A steering gearmotor hangs below a 15 mm plate on a 12 mm bracket, and three of these pieces hold the two 68 mm apart. They stand 50 mm from the motor's axis, where plate and bracket have holes for M8 screws. The motor's pinion reaches to 20 mm from each piece's axis, and the gear it drives to 31 mm from the nearest ones. At peak torque the teeth push the motor sideways with 1.35 kN and twist it on its mounting, which puts 0.8 kN on the worst-placed piece, and the mesh has only 0.3 mm of play to lose. The unit works indoors beside a wheel. With three to a vehicle, 150 are needed a year.

Stiffness matters more than strength here, since any give opens the tooth mesh. Bright C45 bar of 18 mm needs no turning on its outside: it is faced to 68 mm, chamfered 0.5 mm, tapped at both ends and zinc plated.

Held at both ends, the worst-placed pillar bends by 800 N × 68³ / (12 × 210,000 × 5,153) = 0.019 mm. Bar of 12 mm would give 0.10 mm and leave only 2 mm of wall round the thread. The stress is about 49 MPa beside the threads.

The M8 threads are 18 mm deep, so screws from above and below clamp each joint separately. The pinion's teeth pass 11 mm away.

CAD program (CadQuery, mm):

```python
"""Pillar."""

from math import radians, tan
import cadquery as cq

PLATE_Z = 280
BRACKET_Z = 200
BRACKET = 12
PITCH = {3: 0.5, 4: 0.7, 5: 0.8, 6: 1, 8: 1.25, 10: 1.5, 12: 1.75, 16: 2}


def point_depth(d):
    return d / 2 / tan(radians(59))


def tap_drill(d):
    return round(d - PITCH[d] + 0.01, 1)


def blind_thread(d, depth):
    """The room of a blind tapped hole, from z = 0 down: the thread, then three pitches of drilled hole and the drill's point."""
    core, floor = tap_drill(d), depth + 3 * PITCH[d]
    return (
        cq.Workplane("XZ")
        .polyline([(0, 0), (d / 2, 0), (d / 2, -depth), (core / 2, -depth), (core / 2, -floor), (0, -floor - point_depth(core))])
        .close()
        .revolve(360, (0, 0), (0, 1))
    )


PILLAR_LENGTH, PILLAR_THREAD = PLATE_Z - BRACKET_Z - BRACKET, 18

thread = blind_thread(8, PILLAR_THREAD)

pillar = (
    cq.Workplane("XY")
    .circle(9)
    .extrude(PILLAR_LENGTH)
    .faces("<Z or >Z")
    .edges()
    .chamfer(0.5)
    .cut(thread.mirror("XY"))
    .cut(thread.translate((0, 0, PILLAR_LENGTH)))
)

result = pillar
```
